- Carries a drone's battery, pumps and power box behind the frame; 2,000 a year.
- Datum: middle of the cradle's front face, level with the floor's underside; y aft, z up.
- Frame: four M5 bolts at x = ±80, z = 125 and 147, on spacers ending at y = 0.
- Battery: 246 × 102 × 222 mm, 8 kg, centred at y = 58, dropped in from above. Guides 8 mm thick on both sides enter its grooves; a sprung latch hooks one side.
- A 56 × 26 mm power socket rises through the floor at y = 61. Its box hangs below on four screws at x = ±94.5, y = 21.5 and 100.5.
- Two pumps with motors behind them: axes at x = ±48, z = −75, four M3 screws on a 35 mm square. Each motor also has a 13.8 mm spigot that passes forward into its pump, and two M3 screws of its own, 14 mm to either side of the axis.
- Two flow meters, in front at y = 0: two M3 screws each, at x = ±98 and ±110, z = 28.
- Worst load: 3.2 g.
- The whole unit, with battery and pumps, weighs about 10 kg.
- Hosed down, chemical spray.

One folded sheet can do the work of several brackets, and at 2,000 a year it needs no special tool. I use 3 mm 5052, which bends at a 3 mm radius without cracking, powder-coated against the spray.

The floor turns up into two side walls, 256 mm apart inside, which leaves room for the guides. Each wall's front edge turns in as a tab for the frame bolts, along 146 mm of the wall. The floor's front edge turns down as an apron, and the pumps and their motors clamp it between them. That makes five bends.

At 3.2 g the whole unit weighs 314 N. At 58 mm from the frame it twists each tab with 9.1 N m, and a tab 60 mm high at the bolts sees 3 × 9,100 / (60 × 3²) = 51 MPa. Windows in the walls save mass, and the middle one on the latch's side lets its hook through. The socket's opening leaves 1.2 mm all round.

The part in build123d (millimetres):

```python
"""Battery cradle. Floor and side walls for the battery, tabs for the rear beam, and an apron for the pumps."""

from collections import namedtuple
from math import radians, tan
from build123d import *

DRAFT = 1
ARM_Z = 508
PANEL_BOLT_X = 80
PANEL_BOLT_Z = 11
SHEET, SHEET_R = 3, 3
CRADLE_Z = 372
CRADLE_W = 131
CRADLE_L = 110
CRADLE_H = 194
BATTERY_Y = 58
GUIDE_Y = 36
GUIDE_Z = 102
GUIDE_SCREW = 70
LATCH_Z = 24
LATCH_SCREW = 14
LATCH_HOOK = 76
HOOK_W = 36
HOOK_H = 24
BOX_Y = 61
BOX_SCREW = (94.5, 39.5)
SOCKET_SIZE = (56, 26, 52)
SOCKET_PLAY = 1.2
PUMP_X, PUMP_Z, PUMP_SCREW = 48, -75, 17.5
SEAL_D = 14
PUMP_MOTOR_SCREWS = [(-14, 0), (14, 0)]
METER_SCREWS = [(98, 28), (110, 28)]
DOWN, UP = (0, 0, -1), (0, 0, 1)


def lean(depth, angle=DRAFT):
    return abs(depth) * tan(radians(angle))


def four(x, y):
    return [(x, y), (-x, y), (-x, -y), (x, -y)]


def rectangle(w, h, x=0, y=0):
    return [(x + u, y + v) for u, v in four(w / 2, h / 2)]


def prism(outline, start, end, draft=0, r=0, on=Plane.XY, inset=0, end_r=0):
    """The outline, its corners rounded by r, from start to end along the plane's normal; it narrows by the draft, and end_r rounds its end."""
    clockwise = sum((b[0] - a[0]) * (b[1] + a[1]) for a, b in zip(outline, [*outline[1:], outline[0]])) > 0
    with BuildPart() as part:
        with BuildSketch() as sketch:
            Polygon(*(outline[::-1] if clockwise else outline), align=None)
            if inset:
                offset(amount=-inset, kind=Kind.INTERSECTION)
            if r:
                fillet(sketch.vertices(), r)
        extrude(amount=abs(end - start), taper=draft)
        if end_r:
            fillet(part.faces().sort_by(Axis.Z)[-1].edges(), end_r)
        if end < start:
            mirror(about=Plane.XY, mode=Mode.REPLACE)
    return part.part.transform_shape(on.offset(start).reverse_transform)


def turning(profile, on=Plane.XY):
    """The profile of (radius, height), revolved about the plane's normal."""
    with BuildPart() as part:
        with BuildSketch(Plane.XZ):
            Polygon(*profile, align=None)
        revolve(axis=Axis.Z)
    return part.part.transform_shape(on.reverse_transform)


def cone(d, start, end, draft=0, at=(0, 0), on=Plane.XY):
    r = d / 2 - lean(end - start, draft)
    return turning([(0, start), (d / 2, start), (r, end), (0, end)], Plane(on.from_local_coords(at), on.x_dir, on.z_dir))


def pad(*words, **more):
    add(prism(*words, **more))


def pocket(*words, **more):
    add(prism(*words, **more), mode=Mode.SUBTRACT)


def bore(d, start, end, draft=0, at=((0, 0),), on=Plane.XY):
    add([cone(d, start, end, draft, spot, on) for spot in at], mode=Mode.SUBTRACT)


Panel = namedtuple("Panel", "outline holes flanges", defaults=((), ()))
Flange = namedtuple("Flange", "start end way panel")
BEND = SHEET + SHEET_R


def seen_on(plane, points):
    return [tuple(plane.to_local_coords(Vector(p)))[:2] for p in points]


def bend_planes(plane, panel, flange):
    """Where a bend starts, with x along it and y outward; its axis and length; and the flange's own plane."""
    a, b = (plane.from_local_coords(p) for p in seen_on(plane, (flange.start, flange.end)))
    middle = sum(map(Vector, panel.outline), Vector()) / len(panel.outline)
    if plane.z_dir.cross(b - a).dot(a - middle) < 0:
        a, b = b, a
    edge, up = Plane(a, x_dir=b - a, z_dir=plane.z_dir), plane.z_dir.dot(Vector(flange.way)) > 0
    axis = Axis(a + edge.z_dir * (BEND if up else -SHEET_R), edge.x_dir * (1 if up else -1))
    return edge, axis, (b - a).length, Plane(edge.from_local_coords((0, BEND, BEND) if up else (0, SHEET_R, -SHEET_R)), edge.x_dir, edge.y_dir * (-1 if up else 1))


def sheet_metal(panel, plane):
    with BuildPart() as part:
        pad(seen_on(plane, panel.outline), 0, SHEET, on=plane)
        for hole in panel.holes:
            if isinstance(hole, list):
                pocket(seen_on(plane, hole), 0, SHEET, r=3, on=plane)
            else:
                bore(hole[1], 0, SHEET, at=seen_on(plane, hole[:1]), on=plane)
        for flange in panel.flanges:
            edge, axis, length, turned = bend_planes(plane, panel, flange)
            revolve(Face(Wire.make_polygon([edge.from_local_coords((x, 0, z)) for x, z in rectangle(length, SHEET, length / 2, SHEET / 2)])), axis, 90)
            add(sheet_metal(flange.panel, turned))
    return part.part


PUMP_SCREWS = four(PUMP_SCREW, PUMP_SCREW)


def cradle_side(side):
    x, level = side * CRADLE_W, ARM_Z - CRADLE_Z
    tab_edge = [(side * (CRADLE_W - BEND), 0, z) for z in (14, level + 24)]
    tab = Panel([*tab_edge, *((side * u, 0, z) for u, z in ((68, level + 24), (68, level - 24), (90, level - 46), (90, 14)))],
                [*(((side * PANEL_BOLT_X, 0, level + z), 5.5) for z in (-PANEL_BOLT_Z, PANEL_BOLT_Z)), *(((side * u, 0, z), 3.4) for u, z in METER_SCREWS)])
    outline = [(BEND, BEND), (CRADLE_L, BEND), (CRADLE_L, CRADLE_H - 8), (CRADLE_L - 8, CRADLE_H), (BEND, CRADLE_H)]
    hook = (HOOK_W + 6, HOOK_H + 10, BATTERY_Y, LATCH_Z + LATCH_HOOK + HOOK_H / 2)
    holes = [*(((x, BATTERY_Y + y, GUIDE_Z + z), 3.4) for y, z in four(GUIDE_Y, GUIDE_SCREW)), *(((x, BATTERY_Y + y, LATCH_Z), 3.4) for y in (-LATCH_SCREW, LATCH_SCREW) if side > 0),
             *([(x, y, z) for y, z in rectangle(*window)] for window in (hook, (46, 46, BATTERY_Y, 62), (46, 40, BATTERY_Y, 160)))]
    wall = Panel([(x, y, z) for y, z in outline], holes, [Flange((x, BEND, 14), (x, BEND, level + 24), (-side, 0, 0), tab)])
    return Flange((side * (CRADLE_W - BEND), BEND, 0), (side * (CRADLE_W - BEND), CRADLE_L, 0), UP, wall)


APRON_W = PUMP_X + 27
CRADLE = Panel([(x, y, 0) for x, y in rectangle(2 * (CRADLE_W - BEND), CRADLE_L - BEND, 0, (CRADLE_L + BEND) / 2)],
               [*(((x, BOX_Y + y, 0), 3.8) for x, y in four(*BOX_SCREW)), [(x, y, 0) for x, y in rectangle(SOCKET_SIZE[0] + 2 * SOCKET_PLAY, SOCKET_SIZE[1] + 2 * SOCKET_PLAY, 0, BOX_Y)]],
               [Flange((-APRON_W, BEND, 0), (APRON_W, BEND, 0), DOWN,
                       Panel([(x, 0, z) for x, z in ((-APRON_W, -SHEET_R), (APRON_W, -SHEET_R), (APRON_W, PUMP_Z - 21), (APRON_W - 4, PUMP_Z - 25), (4 - APRON_W, PUMP_Z - 25), (-APRON_W, PUMP_Z - 21))],
                             [((side * PUMP_X + x, 0, PUMP_Z + z), d) for side in (-1, 1) for x, z, d in ((0, 0, SEAL_D + 0.3), *((*spot, 3.4) for spot in PUMP_SCREWS + PUMP_MOTOR_SCREWS))])),
                cradle_side(1), cradle_side(-1)])

with BuildPart() as part:
    add(sheet_metal(CRADLE, Plane.XY))

result = part.part
```
